- Job: cross wall inside the low chassis of a glass lifter, directly under the feet of its two lift actuators.
- Datum: top of the floor plate, on the machine's centreline.
- Above: a 5 mm deck sheet with its underside at 89 mm. Its folded sides stand 330 mm apart inside, with a 6 mm inside bend radius.
- Load: each actuator pushes down with 12 kN, 92 mm off centre, through two 10 mm lugs on the deck. The lugs' inner faces are 26 mm apart.
- Behind: two 8 mm ribs butt against the wall at full height, from 40 to 48 mm each side of centre. They bring the mast's pull.
- Must pass: an 8 mm hose each side, 76 mm off centre and 44 mm up; and two cable looms up to 13 mm thick, 16 mm off centre and about 28 mm up.
- Indoors, with some wet and grit. 200 a year.

The wall has to prop the deck under 24 kN and still let hoses and looms through. I cut it by laser from 10 mm S355, so every opening comes in the same cut, and weld it to the floor plate and ribs.

It is 329 mm wide, which leaves 0.5 mm each side for the deck to drop over. The top corners have a 12 mm radius, so they clear the deck's 6 mm bend.

The looms share an 80 × 50 mm window with 15 mm corners. It ends 40 mm from centre, exactly where the ribs begin, so the ribs meet solid plate. Each hose has a 32 mm hole.

The inner lug of each actuator stands right over that hole. The 29 mm of plate above it acts as a short beam: 6 kN × 32 mm / 8 on 1,400 mm³ is 17 MPa, so the hole can stay where the hose wants it.

CAD program (CadQuery, mm):

```python
"""Bulkhead, drawn flat. Its y is the height above the ground, so the top of the floor plate is at y = 91."""

import cadquery as cq

SIDES = (-1, 1)
LUG_T = 10
BELLY_Z, FLOOR_T = 83, 8
FLOOR_Z = BELLY_Z + FLOOR_T
DECK_Z, DECK_HALF, DECK_T, DECK_R = 185, 170, 5, 6
LOOM_Z = 135
PORT_D = 32
BULKHEAD_WINDOW = (80, 50, 15)
TANK_Y = 76
TANK_AXIS = 44

half, top = DECK_HALF - DECK_T - 0.5, DECK_Z - DECK_T
window_w, window_h, window_r = BULKHEAD_WINDOW

window = (
    cq.Workplane("XY", origin=(0, LOOM_Z - 8, 0))
    .rect(window_w, window_h)
    .extrude(LUG_T)
    .edges("|Z")
    .fillet(window_r)
)

plate = (
    cq.Workplane("XY")
    .moveTo(0, (FLOOR_Z + top) / 2)
    .rect(2 * half, top - FLOOR_Z)
    .extrude(LUG_T)
    .edges("|Z and >Y")
    .fillet(2 * DECK_R)
    .cut(window)
    .pushPoints([(s * TANK_Y, FLOOR_Z + TANK_AXIS) for s in SIDES])
    .circle(PORT_D / 2)
    .cutBlind(LUG_T)
)

result = plate
```
